In a hand strapping tensioner, the windlass winds up the free end of the strap. Distances y run inward from the outer face of the tool's near wall.

- Strap up to 19.05 x 0.8 mm enters sideways, after at most a quarter turn of the windlass, and lies centred at y -11. The sole below ends at y -22.
- Bushes: 28 mm bore at y 0 to 10, 16 mm bore at y 31 to 39. Each bore closes by 0.04 mm when pressed in.
- The lever's two cheeks turn on the same diameters between the bushes.
- A ratchet wheel at y 15.9 to 22.3 drives it through a 22.1 mm bore with flats 17.2 mm apart.
- Take-up: at least 14 mm of strap for 60 degrees of turn.
- Load: 2 kN in the strap.
- It goes in from the strap's side, after lever and wheel are in place.
- Yearly need: 6,000.

Sixty degrees must wind 14 mm, which needs a drum of at least 26.7 mm. I take 30 mm, which winds 15.7 mm; a larger drum would cost tension.

Two crossed slots, 3 mm wide and 21.5 mm deep, bring an opening round every quarter turn. Their mouths flare to guide the strap in. They leave four prongs round a 14 mm bore. If one prong takes all 2 kN, 10.5 mm from its root, its curved section of about 14 x 8 mm sees some 190 MPa. That is easy for 42CrMo4 hardened to 43 HRC. A knurl on the drum holds the first wrap.

Behind the drum the diameters only fall: 27.9 mm, a 21.9 mm seat with flats 17 mm apart, then 15.9 mm. The piece can therefore be pushed through bush, lever and wheel from one side. The drum's shoulder stops it, and a groove at the far end takes a 16 mm circlip. It is turned, milled, hardened, then ground on the journals.

CAD program (CadQuery, mm):

```python
"""Windlass."""

import math
import cadquery as cq


def tan(angle):
    return math.tan(math.radians(angle))


MID = 20.5
HALF = 18.5
BACK = MID + HALF
DRUM_D = 30
DRUM_BORE = 14
DRUM_LENGTH = 22
DRUM_CHAMFER = 2.3
SLOT, SLOT_DEPTH, DRUM_LEAD = 3, 21.5, 1.2  # takes strap 19.05 x 0.8
NEAR_BUSH = (28, 34, 10)  # bore, outside, length
FAR_BUSH = (16, 20, 8)
JOURNAL_PLAY = 0.1
END_PLAY = 0.1
SEAT_D, SEAT_FLATS, WINDLASS_END = 22, 17, 42.5
CLIP_GROOVE = 15.2
CLIP_SLOT = 1.1
CLIP_Y = BACK + 0.4
WHEEL_T = 6.4
WHEEL_Y = 19.1
SEAT_Y = (WHEEL_Y - WHEEL_T / 2 - 0.2, WHEEL_Y + WHEEL_T / 2 - 0.1)


def turned(profile):
    """A solid of revolution about z from corners (radius, z)."""
    return cq.Workplane("XZ").polyline(profile).close().revolve(360, (0, 0, 0), (0, 1, 0))


def windlass_shaft():
    """Corners (radius, z) from the far end to the drum; z = -y."""
    near, seat, far = (NEAR_BUSH[0] - JOURNAL_PLAY) / 2, (SEAT_D - 0.1) / 2, (FAR_BUSH[0] - JOURNAL_PLAY) / 2
    a, b = -SEAT_Y[0], -SEAT_Y[1]
    return [(far - 0.8, -WINDLASS_END), (far, 0.8 - WINDLASS_END), (far, b), (seat - 0.5, b), (seat, b + 0.5), (seat, a),
            (near - 0.5, a), (near, a + 0.5), (near, END_PLAY), (DRUM_D / 2, END_PLAY)]


def slot_mouth(lead, deep):
    """A strap slot with the lead-in at its mouth, which runs along x; the end face is z = 0."""
    return (
        cq.Workplane("YZ")
        .polyline([(-SLOT / 2, -deep), (SLOT / 2, -deep), (SLOT / 2, -lead), (SLOT / 2 + lead * tan(30), 0),
                   (-SLOT / 2 - lead * tan(30), 0), (-SLOT / 2, -lead)])
        .close()
        .extrude(DRUM_D, both=True)
    )


r, bore, floor = DRUM_D / 2, DRUM_BORE / 2, DRUM_LENGTH - SLOT_DEPTH
drum = [(r, DRUM_LENGTH - DRUM_CHAMFER), (r - DRUM_CHAMFER, DRUM_LENGTH), (bore + 0.7, DRUM_LENGTH), (bore, DRUM_LENGTH - 0.7), (bore, floor), (0, floor)]
windlass = turned([(0, -WINDLASS_END)] + windlass_shaft() + drum)  # the diamond knurl is pressed in on the lathe and drawn plain
windlass = windlass.cut(turned([(x, -CLIP_Y - z) for x, z in ((CLIP_GROOVE / 2, 0), (r, 0), (r, CLIP_SLOT), (CLIP_GROOVE / 2, CLIP_SLOT))]))

slot = slot_mouth(DRUM_LEAD, SLOT_DEPTH).translate((0, 0, DRUM_LENGTH))
for angle in (0, 90):
    windlass = windlass.cut(slot.rotate((0, 0, 0), (0, 0, 1), angle))

flats = (
    cq.Workplane("XY", origin=(0, 0, -SEAT_Y[0]))
    .pushPoints([(0, -(SEAT_FLATS + 6) / 2), (0, (SEAT_FLATS + 6) / 2)])
    .rect(SEAT_D, 6)
    .extrude(-WHEEL_T - 1)
)
windlass = windlass.cut(flats)

result = windlass
```
